A machine's touch screen sits in a sheet-steel box on a post, and the operator turns it toward himself and locks it. This part is the fixed seat that the box turns on.

Datum: the swivel axis and the seat's upper face; x to the right, y to the rear.

- The box, about 3.5 kg with its screen, rests on the upper face and is tapped by hand.
- A hollow steel pivot, 20.04 outside, has to stand fixed and square in the seat. The screen's cable runs through it.
- Below, the seat is fixed for good to a steel post. The post's slanted end face is 31.75 wide, centred on x = 0, and reaches from y = -23 to 31.
- An M6 clamping lever comes up from below into a thread in the box, 48 from the axis. Its hub is 14 across and its arm reaches 44 from the screw. It swings with the box from -12 to +20 degrees, measured from x, and locks at any angle.
- Workshop air, no outdoor use.
- 60 a year.

Everything here happens in one plane, so a flat plate is enough: 6.35 mm S235, laser-cut to 125 x 60 with corners of 8 mm, and blackened after it is welded to the post.

The pivot is a press fit, 20.04 in a 20 mm hole. A laser-cut edge isn't round enough for that, so the hole is cut small and reamed. The fit runs through the full 6.35 mm, which holds the pivot upright.

The lever's screw runs in a curved slot, 6.6 wide on a radius of 48, with its end centres at -12 and +20 degrees. The slot ends are therefore the stops of the swivel. At that radius the lever's hub stays 48 x cos 20 - 7 - 16 = 22 mm from the post. The arm has less room: at +20 degrees the post begins 48 x cos 20 - 16 = 29 mm from the screw, so an arm of 44 strikes it before it has gone right round. The lever must therefore be the kind whose handle lifts and resets, so that it can be tightened on the side away from the post.

The 60 mm width gives the post's long end face nearly its full length to be welded to, and leaves 10 mm of plate outside the slot.

CAD program (build123d, mm):

```python
"""Screen plate."""

from build123d import *

Z = Vector(0, 0, 1)
ADD = Mode.ADD
CUT = Mode.SUBTRACT


def both(half, middle=0):
    return middle - half, middle + half


def rect(xs, ys, r=0):
    return [(xs[0], ys[0], r), (xs[1], ys[0], r), (xs[1], ys[1], r), (xs[0], ys[1], r)]


def level(points, z):
    return [(x, y, z) for x, y in points]


def spot(point, way=Z, across=None):
    """A place whose z points that way, and whose x points across."""
    return Location(Plane(point, x_dir=across, z_dir=way))


CLEAR = {3: 3.4, 4: 4.5, 5: 5.5, 6: 6.6, 8: 9, 10: 11, 12: 13.5}
SCREEN_SWING = (-12, 20)
SCREEN_PLATE_T = 6.35
SCREEN_LEVER_R = 48


def sketch(corners):
    """A face through (x, y) or (x, y, radius) corners."""
    with BuildSketch(mode=Mode.PRIVATE) as face:
        Polygon(*[c[:2] for c in corners], align=None)
        for x, y, radius in (c for c in corners if len(c) > 2 and c[2]):
            fillet(face.vertices().sort_by_distance((x, y, 0))[0], radius)
    return face.sketch


def raise_face(face, start, end, plane=Plane.XY, mode=ADD):
    extrude(plane.offset(start) * face, end - start, dir=plane.z_dir, mode=mode)


def prism(corners, start, end, plane=Plane.XY, mode=ADD):
    raise_face(sketch(corners), start, end, plane, mode)


def block(xs, ys, zs, mode=ADD, r=0):
    prism(rect(xs, ys, r), *zs, mode=mode)


def peg(d, points, way, length, mode=ADD):
    with Locations(*[spot(p, way) for p in points]):
        Cylinder(d / 2, length, align=(Align.CENTER, Align.CENTER, Align.MIN), mode=mode)


def rod(d, start, end, at=((0, 0),), mode=ADD):
    peg(d, level(at, start), Z, end - start, mode)


def bore(d, start, end, at=((0, 0),)):
    rod(d, start, end, at, CUT)


with BuildPart() as plate:
    block((-40, 85), both(30), (-SCREEN_PLATE_T, 0), r=8)
    bore(20, -SCREEN_PLATE_T, 0)
    with BuildSketch():
        SlotArc(Edge.make_circle(SCREEN_LEVER_R, start_angle=SCREEN_SWING[0], end_angle=SCREEN_SWING[1]), CLEAR[6])
    extrude(amount=SCREEN_PLATE_T, both=True, mode=CUT)

result = plate.part
```
